This piece carries the electronics on the column of a desk-top android, in full view. Heights are from the desk, sideways distances from the column's axis.

Behind it, two clamps on the column offer M3 threads at ±15 mm, at heights 88 and 155 mm. In front, flat against it, sits a computer of 480 g, 106 wide and 108 high, centred at 119 mm. It has M3 threads in its back at ±47.5 mm, at that same height. Beside the computer, to the android's own left, an audio adapter 24 wide is taped on, centred at 76 mm and reaching from 78 to 124 mm up. Two housings of under 0.3 kg each hang behind at ±60 mm. Each comes with two M3 screws from the rear, at 155 and 165 mm, which reach 3 mm past the piece's rear face. Make one a year.

Everything mounts on two parallel faces, so a flat plate does the job: 5052-H32 sheet, laser-cut, then drilled, countersunk and tapped. It is painted black because it shows.

The housings' screws set the thickness. They bring 3 mm of thread, and 3 mm of sheet gives them six turns of M3. It also sinks the clamp screws fully: their heads are 1.9 mm deep, and they must lie flush, since the computer covers them. The computer's own screws pass through 3.4 mm holes from behind.

The outline follows the loads. It is 108 mm wide behind the computer and runs from 70 to 170 mm high. At the top it widens to ±68 mm, which leaves 8 mm from the housing screws' centres to the side edges. Lower down, a single wing reaches 84 mm to the android's left and backs the audio adapter. The outline's corners have a 4 mm radius. Two windows, 26 x 38 mm, lie between the clamps.

CAD program (FreeCAD, mm):

```python
"""Tray. Drawn flat: y is its height, and z points to the front."""

import FreeCAD as App
import Part
from FreeCAD import Vector

CLEARANCE = {3: 3.4, 4: 4.5, 5: 5.5}
TRAY_T, TRAY_LOW, TRAY_TOP = 3, 70, 170
CLAMP_Z = (88, 155)
CLAMP_PITCH = 30
PC_Z = 119
PC_PITCH = 95
HOUSING_X = 60
HOUSING_LOW = 146
HOUSING_SCREWS = (9, 19)


def corners(u0, u1, v0, v1):
    return [(u0, v0), (u1, v0), (u1, v1), (u0, v1)]


def pad(points, start, end, radius):
    wire = Part.makePolygon([Vector(x, y, start) for x, y in points + points[:1]])
    solid = Part.Face(wire).extrude(Vector(0, 0, end - start))
    middle = (start + end) / 2
    upright = [e for e in solid.Edges if abs(e.CenterOfMass.z - middle) < 0.01]
    return solid.makeFillet(radius, upright)


def block(x, y, z, radius):
    return pad(corners(*x, *y), *z, radius)


def holes(spots, d, start, end):
    return [Part.makeCylinder(d / 2, end - start, Vector(x, y, start)) for x, y in spots]


def countersinks(spots, d, at, way):
    """For ISO 10642 heads of that thread, in the face at height at that looks along way."""
    return [Part.makeCone(1.12 * d, d / 2, 0.62 * d, Vector(x, y, at), Vector(0, 0, -way)) for x, y in spots]


TRAY_CLAMP_SCREWS = [(s * CLAMP_PITCH / 2, z) for s in (-1, 1) for z in CLAMP_Z]
TRAY_HOUSING_SCREWS = [(s * HOUSING_X, HOUSING_LOW + z) for s in (-1, 1) for z in HOUSING_SCREWS]
TRAY_PC_SCREWS = [(-PC_PITCH / 2, PC_Z), (PC_PITCH / 2, PC_Z)]

tray = pad([(-54, TRAY_LOW), (54, TRAY_LOW), (84, 82), (84, 122), (54, 122), (54, 149), (68, 149), (68, TRAY_TOP), (-68, TRAY_TOP), (-68, 149), (-54, 149)], 0, TRAY_T, radius=4)
for s in (-1, 1):
    tray = tray.cut(block(sorted((s * 12, s * 38)), (102, 140), (0, TRAY_T), 5))
tray = tray.cut(holes(TRAY_CLAMP_SCREWS + TRAY_PC_SCREWS, CLEARANCE[3], 0, TRAY_T))
tray = tray.cut(countersinks(TRAY_CLAMP_SCREWS, 3, TRAY_T, 1))
tray = tray.cut(holes(TRAY_HOUSING_SCREWS, 3, 0, TRAY_T))

result = tray
Part.show(result)
```
